This is the top skin of an air hockey table's bed, 5,000 a year, for indoor use. Measure x lengthwise and y across from the middle, in mm.

It is glued on a core of 2222 x 1181 and shares its outline, with a notch in each end 264 wide, 80 deep, corners R7. In the core 32 air channels, 12.7 wide, run lengthwise at 32 pitch, the first at y = ±16, with round ends centred on x = ±1008. Six more of that width run across them at x = ±128, ±192 and ±256. They hold 220 Pa at 70 m³/h.

A puck with a 68 mm well under it must float anywhere on the 2082 x 1041 field.

Holes to match the core:
- 9 mm: (±250, ±546.5), (±750, ±546.5), (±1067, ±300)
- 4.5 mm: (±1081, ±560.5), (±1073, ±487.5), (±1008, ±552.5)
- 9.5 mm: (965, 531.7), (-965, -531.7), (1052.2, -220), (-1052.2, 220)
- 20 mm: (0, 567)

The air supply sets the hole area. At 220 Pa air leaves at √(2 x 220/1.2) = 19.1 m/s. With a flow coefficient of 0.63, 70 m³/h needs about 1,610 mm². That is 2,048 holes of 1 mm, or 64 over each lengthwise channel.

Spaced at 32 mm along the channels, they form a square grid. A 68 mm well then covers at least two holes wherever the puck lies.

The sheet is 1 mm PVC. It is smooth, it only has to bridge 12.7 mm between glued lands, or 18 mm from corner to corner where channels cross, and a 1 mm drill goes through it without a deep hole. Each air hole has 5.8 mm of channel on either side, so a small error in gluing closes none.

Air holes, fixing holes and outline are cut in one set-up on a router, which keeps the grid true to the notches and bolt holes.

The part in FreeCAD (millimetres):

```python
"""Playing sheet."""

import FreeCAD as App
import Part
from FreeCAD import Vector

LENGTH = 2286
WIDTH = 1245
RAIL_W = 102
CABLE_ROOM = 46.5
NUT_Y = 26
SIDE_BOLTS, END_BOLTS = (-750, -250, 250, 750), (-300, 300)
CAP_SCREWS = [(-62, -62), (-70, -135), (-135, -70)]
WIRE_D = 9.5
WIRE_Y = 11.2
SIDE_WIRE = 965
END_WIRE = 220
LEAD_D = 20  # passes the console lead's 8-way JST PH plug, 17.8 x 4.5
SHEET_T = 1
BED_INSET = 32
AIR_D, AIR_PITCH, AIR_COLUMNS, AIR_ROWS = 1, 32, 64, 32
BED_L, BED_W = LENGTH - 2 * BED_INSET, WIDTH - 2 * BED_INSET
GOAL_W = 264
GOAL_R = 7
DROP = 112  # inset of the bed's edge at a goal: 78.5 from the end wall, so that a puck on edge falls through
BOLT_D = 9
CLEAR_D = 4.5


def grid(dx, dy, nx=2, ny=2):
    return [(dx * (i - (nx - 1) / 2), dy * (j - (ny - 1) / 2)) for i in range(nx) for j in range(ny)]


SIDES = ENDS = (-1, 1)
CORNERS = [(1, 1), (-1, 1), (-1, -1), (1, -1)]
RAIL_BOLTS = [(x, s * (WIDTH / 2 + NUT_Y - RAIL_W)) for s in SIDES for x in SIDE_BOLTS]
RAIL_BOLTS += [(s * (LENGTH / 2 + NUT_Y - RAIL_W), y) for s in ENDS for y in END_BOLTS]
CAP_HOLES = [(sx * (LENGTH / 2 + x), sy * (WIDTH / 2 + y)) for sx, sy in CORNERS for x, y in CAP_SCREWS]
WIRE_HOLES = [(s * SIDE_WIRE, s * (WIDTH / 2 + WIRE_Y - RAIL_W)) for s in SIDES]
WIRE_HOLES += [(s * (LENGTH / 2 + WIRE_Y - RAIL_W), -s * END_WIRE) for s in ENDS]
LEAD_HOLE = (0, WIDTH / 2 + CABLE_ROOM - RAIL_W)
BED_HOLES = [(BOLT_D, RAIL_BOLTS), (CLEAR_D, CAP_HOLES), (WIRE_D, WIRE_HOLES), (LEAD_D, [LEAD_HOLE])]
GOAL_DROPS = [(s * (LENGTH - DROP) / 2, 0) for s in ENDS]


def bed_outline():
    # the puck drops through here
    goals = []
    for x, y in GOAL_DROPS:
        goal = Part.makeBox(DROP, GOAL_W, SHEET_T, Vector(x - DROP / 2, y - GOAL_W / 2, 0))
        upright = [e for e in goal.Edges if e.BoundBox.ZLength > SHEET_T / 2]
        goals.append(goal.makeFillet(GOAL_R, upright))
    bed = Part.makeBox(BED_L, BED_W, SHEET_T, Vector(-BED_L / 2, -BED_W / 2, 0)).cut(goals)
    return min(bed.Faces, key=lambda f: f.CenterOfMass.z).OuterWire


def circles(d, places):
    return [Part.Wire(Part.makeCircle(d / 2, Vector(x, y, 0))) for x, y in places]


outline = bed_outline()
bed_holes = [wire for d, places in BED_HOLES for wire in circles(d, places)]
air_holes = circles(AIR_D, grid(AIR_PITCH, AIR_PITCH, AIR_COLUMNS, AIR_ROWS))
sheet = Part.makeFace([outline] + bed_holes + air_holes, "Part::FaceMakerBullseye")

result = sheet.extrude(Vector(0, 0, SHEET_T))
Part.show(result)
```
